This panel covers the left rear corner of a robotic mower and roofs half of its caster well. Datum: the ground below the middle of the drive axle; x rearward, y the distance to the left, z up, in mm.

It sits on the chassis's upper face, the lowest of three planes:
- z = 133
- from y = 120, falling 0.27 per mm outward
- through (263, 210, 89.5), falling 0.32 per mm rearward and 0.48 outward

Five 4.2 mm thread-forming screws come up through pads at (138, 214, 111), (229, 214, 101), (259, 214, 92), (295, 174, 100) and (337, 107, 118), and stand 10 above them.

Room: x 120 to 355, y up to 230. Just ahead of it turns the drive wheel, with a radius of 116 round the axle at z = 116, from y = 179 to 229. The hull's wall runs through (120, 135), (196, 135), (218, 108) and (218, 45), then back along y = 45. Its rim is at z = 158. Two screw bosses, 9 across, hang from the rim onto chassis pads, 15 across, at (138, 148, 129) and (228, 96, 135). The caster sweeps a radius of 82 round (328, 0), up to z = 129.

Sun, rain and hose; no load. 50,000 a year.

The deck only has to shed water, look tidy and stand the sun, so I mould it in ASA, coloured through and left unpainted.

It is an open shell with 3 mm walls. The top lies flat at z = 156, 2 mm under the hull's rim, and falls away in facets toward the outer and rear edges. The lower edge is cut to the chassis's three planes, so it follows them all round without a step.

Over the caster well the shell reaches in to y = 47. Its edge there stays at z = 133, which is 4 mm above the caster's sweep.

Five bosses, 8.4 mm at their tips, hang from the roof and land on the pads. Their pilot holes run up to just under the skin, so the bosses aren't solid lumps. But their walls are still 2.8 mm thick at the root, against the roof's 3 mm, and about 1.8 mm is the most that leaves no mark. As drawn, faint sink marks will show on the visible face, so the mould needs a matt grain on the top's facets to hide them. All of it draws from one direction, with 1° on the walls, so the mould needs no slides.

The part in CadQuery (millimetres):

```python
"""Left deck. Here +y is the mower's right, so the part lies at negative y."""

import math
import cadquery as cq


def lean(height, draft):
    return abs(height) * math.tan(math.radians(draft))


WALL = 3
DRAFT, RIB_DRAFT = 1, 0.6
BOSS = 8.4
PILOT = 3.3
FLOOR_Z = 130
FLOOR = [((0, 0, FLOOR_Z), (0, 0, 1)), ((0, 120, FLOOR_Z), (0, 0.27, 1)), ((263, 210, 86), (0.32, 0.48, 1))]
DECK_TOP = [((0, 0, 156), (0, 0, 1)), ((125, 226, 124), (0.06, 0.55, 1)), ((263, 210, 112), (0.28, 0.45, 1))]
DECK = [(120, 157, 4), (120, 227, 5), (268, 227, 12), (346, 143, 25), (350, 93, 5), (311, 93, 4),
        (344, 46, 4), (243, 46, 5), (243, 112, 20), (205, 157, 20)]
DECK_SCREWS = [(138, 214), (229, 214), (259, 214), (295, 174), (337, 107)]


def outline(corners, inset=0, z=0):
    """The outline through corners (x, y, radius), moved inward by inset."""
    if sum(a[0] * b[1] - b[0] * a[1] for a, b in zip(corners, corners[1:] + corners[:1])) < 0:
        corners = corners[::-1]
    spots, arcs = [cq.Vector(x, y, z) for x, y, _ in corners], []
    for k, spot in enumerate(spots):
        come, go = (spot - spots[k - 1]).normalized(), (spots[(k + 1) % len(spots)] - spot).normalized()
        turn = math.atan2(come.cross(go).z, come.dot(go))
        inward = cq.Vector(-come.y - go.y, come.x + go.x, 0).normalized()
        spot = spot + inward * (inset / math.cos(turn / 2))
        r = max(corners[k][2] - math.copysign(1, turn) * inset, 0.4)
        run = r * abs(math.tan(turn / 2))
        middle = spot + inward * math.copysign(r / math.cos(turn / 2) - r, turn)
        arcs.append((spot - come * run, middle, spot + go * run))
    edges = []
    for (start, middle, end), following in zip(arcs, arcs[1:] + arcs[:1]):
        edges.append(cq.Edge.makeThreePointArc(start, middle, end))
        edges.append(cq.Edge.makeLine(end, following[0]))
    return cq.Wire.assembleEdges(edges)


def taper(corners, z0, z1, inset=0, draft=DRAFT):
    """A block with that outline at z0, which narrows toward z1 by its draft."""
    wires = [outline(corners, inset, z0), outline(corners, inset + lean(z1 - z0, draft), z1)]
    return cq.Workplane(obj=cq.Solid.makeLoft(wires, True))


def cone(at, d, z0, z1, draft=RIB_DRAFT):
    """Round, d across at z0 and narrowing toward z1."""
    top = d / 2 - math.copysign(lean(z1 - z0, draft), draft)
    return cq.Workplane(obj=cq.Solid.makeCone(d / 2, top, z1 - z0, cq.Vector(*at, z0), cq.Vector(0, 0, 1)))


def boss(at, d, tip, root, draft=RIB_DRAFT):
    return cone(at, d, tip, root, -draft)


def under(planes, drop, block):
    """What lies of the block under all those planes, each lowered by drop."""
    for point, (a, b, c) in planes:
        plane = cq.Plane(cq.Vector(*point), cq.Vector(c, 0, -a), cq.Vector(a, b, c))
        block = block.cut(cq.Workplane(plane).workplane(offset=-drop).rect(2000, 2000).extrude(1000))
    return block


def level(planes, at):
    """The height of those planes over a spot."""
    return min(z - (a * (at[0] - x) + b * (at[1] - y)) / c for (x, y, z), (a, b, c) in planes)


def pilot(at, mouth, end):
    """The cored hole for a thread-forming screw."""
    return cone(at, PILOT + 0.1, mouth, end, 0.55)


def rear_seat(at):
    """The height of a screw's seat in the rear chassis."""
    return round(level(FLOOR, at) + 3.5)


def make_right_deck():
    deck = under(DECK_TOP, 0, taper(DECK, 80, 160))
    deck = deck.cut(under(DECK_TOP, WALL, taper(DECK, 80, 160, WALL)))
    block = cq.Workplane(origin=(-320, -300, -60)).box(800, 600, 440, centered=False)
    deck = deck.cut(under(FLOOR, -WALL, block))
    for at in DECK_SCREWS:
        deck = deck.union(under(DECK_TOP, 1, boss(at, BOSS, rear_seat(at) + WALL, 160)))
    for at in DECK_SCREWS:
        deck = deck.cut(pilot(at, rear_seat(at) + WALL, level(DECK_TOP, at) - 3.6))
    return deck


result = make_right_deck().mirror("XZ")
```
